It guides three chuck jaws, 120 degrees apart, and the wedge that moves them. Zero is the jaws' sole, forward positive.
- Jaws: wings 42.5 mm wide, 11.95 mm high; neck 29.95 mm. They enter through the wedge's bore. Each lifts its wings with about 6 kN.
- Wedge: 79.95 mm across, travels between -16.5 and 19.5 mm.
- Housing: 172 mm rim, 146 mm seat, joint at 0.2 mm; under each jaw a hardened land at 0 mm, 44 mm wide, carries the guideway on from the seat to the rim; nine M6 x 25 on a 158 mm circle, 26, 60 and 94 degrees from each jaw, entering 9 mm beyond the joint; 6 mm dowel at 43 degrees, 7 mm proud.
- Partition: to be supported at -17 mm.
- Cover: 105 mm across, back at 20 mm; three M4 on a 91 mm circle between the jaws, entering 6 mm.
- Grease: M6 nipple, 5 mm shank, feeding one wing per jaw, 60 mm out and 19.1 mm aside.

Chips, coolant, 4,200 r/min. Keep it light. 1,000 a year.

The jaws try to lift their lips off, so I use 42CrMo4, turned from a sawn slug. The slots are milled; guideways and bore are induction hardened and ground, because steel slides on them under load.

Each slot is 44 x 12 mm under a 30 mm neck. The front face is at 23 mm, which leaves lips 11 mm thick, but only 8 mm at their inner ends, under the cover. The slots cut the front into three sectors, and the full ring of the spigot, 17 mm deep behind the floor, ties them together and supports the partition.

The M6 heads sit in 11 mm counterbores, 1.5 mm inside the rim. The spigot centres the body, so the dowel hole is 6.3 mm and only sets the angle. The cover has a 3 mm recess. A flat-bottomed port and a 2 mm hole take grease through the lip to one wing of each jaw. Six blind holes, 24 mm across and 27 mm deep, save 0.6 kg from behind.

The part in CadQuery (millimetres):

```python
"""Front body. Three guideways round the wedge's bore; the spigot behind them ties the sectors together."""

from math import cos, radians, sin, tan
import cadquery as cq

BODY_D = 172
JAWS = 3
JAW_ANGLES = [k * 360 / JAWS for k in range(JAWS)]
STROKE = 10.5  # of the piston
SPIGOT_PLAY = 0.02
EDGE = 0.5  # edge breaks and lead-ins
DRILL_POINT = 140
TAP_DRILL = {4: 3.3, 5: 4.2, 6: 5.0, 8: 6.8, 10: 8.5, 12: 10.2}
CLEARANCE = {4: 4.5, 5: 5.5, 6: 6.6, 10: 11, 12: 13.5}  # ISO 273 medium
GUIDE_Z = 69  # floor of the jaw slots, from the housing's rear face; in this program that floor is z = 0
SEAM = 0.2  # the joint with the housing lies this far ahead of that floor
RIM_CHAMFER = 1
FLOOR_Z = 21
SEAT_D = 146  # takes partition and front body
BODY_M = 6
BODY_PCD = 158
BODY_SCREW_ANGLES = [a + b for a in JAW_ANGLES for b in (26, 60, 94)]  # three between each two jaws
DOWEL_ANGLE = 43
PISTON_T = 12
PISTON_Z = FLOOR_Z + STROKE  # drawn fully forward: jaws open
PARTITION_T = 8.5
PARTITION_Z = PISTON_Z + PISTON_T
FRONT_T = 23
SPIGOT_L = GUIDE_Z - PARTITION_Z - PARTITION_T
WEDGE_D = 80  # the bore that guides the wedge; the master jaws go in through it
SLOT_W, SLOT_H, NECK_W = 44, 12, 30  # with square inside corners, as the T-slot cutter leaves them
BODY_CBORE_D, BODY_CBORE = 11, 7
DOWEL_HOLE_D, DOWEL_HOLE = 6.3, 9  # the spigot centres; the dowel only clocks
LIGHT_D, LIGHT_DEPTH, LIGHT_PCD = 24, 27, 114  # lightening holes
LIGHT_ANGLES = [a + b for a in JAW_ANGLES for b in (45, 75)]
NIPPLE_M, NIPPLE_AT, NIPPLE_THREAD, NIPPLE_DRILL = 6, (60, 20.5), 6.5, 8  # a flat-bottomed port in the lip over one wing
FEED_AT = (NIPPLE_AT[0], 19.1)  # from the port's floor into the groove on that wing
COVER_D = 106
COVER_SEAT = 3
COVER_M = 4
COVER_PCD = 91
COVER_THREAD = 7.5
COVER_DRILL = 9.5
COVER_ANGLE = 180 / JAWS
GREASE_D = 2


def polar(r, angle):
    return (r * cos(radians(angle)), r * sin(radians(angle)))


def circle_of(pcd, angles):
    return [polar(pcd / 2, a) for a in angles]


def turned(point, angle):
    x, y = point
    return (x * cos(radians(angle)) - y * sin(radians(angle)), x * sin(radians(angle)) + y * cos(radians(angle)))


BODY_HOLES = circle_of(BODY_PCD, BODY_SCREW_ANGLES)
DOWEL_AT = polar(BODY_PCD / 2, DOWEL_ANGLE)
COVER_HOLES = circle_of(COVER_PCD, [a + COVER_ANGLE for a in JAW_ANGLES])
LIGHT_HOLES = circle_of(LIGHT_PCD, LIGHT_ANGLES)
NIPPLE_HOLES = [turned(NIPPLE_AT, a) for a in JAW_ANGLES]
FEED_HOLES = [turned(FEED_AT, a) for a in JAW_ANGLES]


def point_length(d, angle=DRILL_POINT):
    """The length of a drill's cone."""
    return d / 2 / tan(radians(angle / 2))


def turned_solid(points):
    """A closed (r, z) outline, revolved about z."""
    return cq.Workplane("XZ").polyline(points).close().revolve(360, (0, 0, 0), (0, 1, 0))


def mirrored(half):
    """A symmetric outline from its (y, z) half."""
    return [*half, *[(-y, z) for y, z in reversed(half)]]


def level(z):
    return cq.Workplane("XY", origin=(0, 0, z))


def blind_hole(d, depth, mouth=None):
    """A drilled hole from z = 0 upward, with its point and a chamfered mouth."""
    start = [(mouth / 2, 0), (d / 2, (mouth - d) / 2)] if mouth else [(d / 2, 0)]
    return turned_solid([(0, 0), *start, (d / 2, depth), (0, depth + point_length(d))]).val()


def tapped_hole(m, thread, drill, point=DRILL_POINT):
    """A blind tapped hole from z = 0 downward."""
    mouth, core = m + EDGE, TAP_DRILL[m]
    return turned_solid([(0, 0), (mouth / 2, 0), (m / 2, (m - mouth) / 2), (m / 2, -thread), (core / 2, -thread),
                         (core / 2, -drill), (0, -drill - point_length(core, point))]).val()


def front_body_profile():
    """Outside and bore as (r, z) from the back, and the cover's seat from the front."""
    rim, spigot, wedge, ledge = BODY_D / 2, (SEAT_D - SPIGOT_PLAY) / 2, WEDGE_D / 2, FRONT_T - COVER_SEAT
    outside = [(spigot - RIM_CHAMFER, -SPIGOT_L), (spigot, RIM_CHAMFER - SPIGOT_L), (spigot, SEAM), (rim, SEAM), (rim, FRONT_T - EDGE), (rim - EDGE, FRONT_T)]
    bore = [(wedge + EDGE, -SPIGOT_L), (wedge, EDGE - SPIGOT_L)]
    seat = [(COVER_D / 2, FRONT_T), (COVER_D / 2, ledge), (wedge + EDGE, ledge), (wedge, ledge - EDGE)]
    return outside, bore, seat


outside, bore, seat = front_body_profile()
guide = mirrored([(SLOT_W / 2, 0), (SLOT_W / 2, SLOT_H), (NECK_W / 2 + EDGE, SLOT_H), (NECK_W / 2, SLOT_H + EDGE),
                  (NECK_W / 2, FRONT_T - EDGE), (NECK_W / 2 + EDGE, FRONT_T)])
front_body = turned_solid([*reversed(bore), *outside, *seat])
guideway = cq.Workplane("YZ").polyline(guide).close().extrude(BODY_D)
for angle in JAW_ANGLES:
    front_body = front_body.cut(guideway.rotate((0, 0, 0), (0, 0, 1), angle))

cover_hole = tapped_hole(COVER_M, COVER_THREAD, COVER_DRILL)
nipple_hole = tapped_hole(NIPPLE_M, NIPPLE_THREAD, NIPPLE_DRILL, point=180)
dowel_hole = blind_hole(DOWEL_HOLE_D, DOWEL_HOLE, DOWEL_HOLE_D + EDGE)
light_hole = blind_hole(LIGHT_D, LIGHT_DEPTH)

front_body = (
    front_body
    .copyWorkplane(level(FRONT_T))
    .pushPoints(BODY_HOLES)
    .cboreHole(CLEARANCE[BODY_M], BODY_CBORE_D, BODY_CBORE)
    .copyWorkplane(level(FRONT_T - COVER_SEAT))
    .pushPoints(COVER_HOLES)
    .cutEach(lambda loc: cover_hole.moved(loc), True)
    .copyWorkplane(level(FRONT_T))
    .pushPoints(NIPPLE_HOLES)
    .cutEach(lambda loc: nipple_hole.moved(loc), True)
    .copyWorkplane(level(SLOT_H))
    .pushPoints(FEED_HOLES)
    .circle(GREASE_D / 2)
    .cutBlind(FRONT_T - SLOT_H - NIPPLE_DRILL)
    .copyWorkplane(level(SEAM))
    .pushPoints([DOWEL_AT])
    .cutEach(lambda loc: dowel_hole.moved(loc), True)
    .copyWorkplane(level(-SPIGOT_L))
    .pushPoints(LIGHT_HOLES)
    .cutEach(lambda loc: light_hole.moved(loc), True)
)

result = front_body
```
